When the pod's door shuts, this piece on its inner side steadies 25 wafers.
- Datum: middle of the wafer stack; depths from the door's face.
- Wafers: 300 mm across, 0.775 thick, 1.26 N each, pitch 10. Pushed home against their rear stops, their axis is 166.7 deep. Press each with more than its weight, only on the edge.
- The door has a hollow about 119 wide and 271 high. Support ribs cross it every 20 mm, crests 12.3 deep.
- Beside it, four hooks at x ±72, y ±75 hold a sheet between depths 26.4 and 28.1. Pins of 4 mm stand at x ±72, y 0.
- Changed by hand. No particles, no metal; dried at 70 °C.
- 20,000 a year.

Wafers differ a little in position, so each gets its own pair of spring fingers. They branch from a 12 mm spine that lies on the door's ribs, which carry the total push of about 45 N.

A finger is 7 mm wide, 1.6 thick and about 39 mm long from the spine's middle. Its stiffness is 3 x 3,700 x 2.4 / 39³ = 0.45 N/mm. The pads are drawn 2 mm inside the wafer's edge, so each finger gives 0.9 N and a pair 1.8 N, above the wafer's 1.26. The strain is only 1.5 x 1.6 x 2 / 39² = 0.3%, which leaves room for creep.

Each pad is a shallow vee, 12 mm long and 7 wide, that catches the edge and centres it in height. It is tilted so that it lies along the edge once the finger is bent.

A flat frame joins the spine at both ends. Its outer straps, beside 40 mm windows, spring over the hooks, and notches fit the pins. PEEK wears little against silicon, and one injection moulding makes all fifty fingers.

CAD program (FreeCAD, mm):

```python
"""Wafer retainer. Pairs of spring fingers on a spine, each with a vee for one wafer's edge. A frame snaps it to the door."""

import FreeCAD as App
import Part
from FreeCAD import Vector

WAFER_D = 300
PITCH = 10
SLOTS = 25
WAFER_Y = 0.7  # the robot sets the wafers down on the axis, and the door pushes them so far back, against the stops
FACE = 166
SHEET = 3
PLAY = 0.3
PANEL_RIB_H = 6
STRIP_AT, FINGER_T, HOOK_X, HOOK_Y = 26.4, 1.6, 72, 75  # retainer and its hooks

SPINE_W, SPINE_AT, SPINE_END = 12, 2 * SHEET + PLAY + PANEL_RIB_H, PITCH * SLOTS / 2 - 0.5  # the spine lies on the panel's ribs
STRIP_X, RETAINER_W, RETAINER_L = HOOK_X - 9, 2 * HOOK_X + 5.2, PITCH * SLOTS + 22
FINGER_W, PAD_W, PAD_ANGLE, PRESS = 7, 12, 14.5, 2  # the vees are drawn into the wafers' edges by PRESS
PAD_WAY = App.Rotation(Vector(0, 1, 0), PAD_ANGLE + 3).multVec(Vector(1, 0, 0))  # lies along the wafer's edge once the finger is bent
PAD = Vector(0, 0, -FACE - WAFER_Y) + App.Rotation(Vector(0, 1, 0), PAD_ANGLE).multVec(Vector(0, 0, WAFER_D / 2 - PRESS))
KNEE, FINGERTIP = PAD - PAD_WAY * (PAD_W / 2), PAD + PAD_WAY * (PAD_W / 2)
FINGER_BACK = [(0, -SPINE_AT), (SPINE_W / 2, -SPINE_AT), (KNEE.x, KNEE.z + FINGER_T), (FINGERTIP.x, FINGERTIP.z + FINGER_T)]
RISER_BACK = [(SPINE_END, -SPINE_AT), (SPINE_END + 5, -STRIP_AT)]


def prism(points, way):
    """A polygon, extruded along a vector."""
    return Part.Face(Part.makePolygon(points + points[:1])).extrude(way)


def plate(width, length, x=0, y=0):
    """A plate as thick as the frame and at its height, centred on x, y."""
    return Part.makeBox(width, length, FINGER_T, Vector(x - width / 2, y - length / 2, -STRIP_AT - FINGER_T))


# finger
outline = [(x, z - FINGER_T) for x, z in FINGER_BACK] + FINGER_BACK[::-1]
finger = prism([Vector(x, -FINGER_W / 2, z) for x, z in outline], Vector(0, FINGER_W, 0))
vee = [
    prism([KNEE, KNEE + Vector(0, y, -1.3), KNEE + Vector(0, y, 0)], PAD_WAY * PAD_W)
    for y in (-FINGER_W / 2, FINGER_W / 2)
]
finger = finger.multiFuse(vee).removeSplitter()

# retainer
frame = plate(RETAINER_W, RETAINER_L)
frame = frame.makeFillet(4, [e for e in frame.Edges if e.Length < 2 * FINGER_T])
openings = [plate(2 * STRIP_X, 2 * RISER_BACK[1][0])]
for side in (-1, 1):
    for y in (-HOOK_Y, HOOK_Y):  # long windows, whose outer straps spring over the hooks
        openings.append(plate(3, 40, side * (HOOK_X - 1.4), y))
    openings.append(plate(6, 4.3, side * (HOOK_X + 0.6)))
frame = frame.cut(openings)

# the spine, which rises to the frame at both ends
(y0, z0), (y1, z1) = RISER_BACK
half = [(y0 - FINGER_T, z0 - FINGER_T), (y1 - FINGER_T, z1 - FINGER_T), (y1, z1 - FINGER_T), (y1, z1), (y0, z0)]
outline = half + [(-y, z) for y, z in reversed(half)]
spine = prism([Vector(-SPINE_W / 2, y, z) for y, z in outline], Vector(SPINE_W, 0, 0))

fingers = [
    finger.rotated(Vector(0, 0, 0), Vector(0, 0, 1), angle).translated(Vector(0, (i - (SLOTS - 1) / 2) * PITCH, 0))
    for i in range(SLOTS)
    for angle in (0, 180)
]

result = spine.multiFuse([frame] + fingers).removeSplitter()
Part.show(result)
```
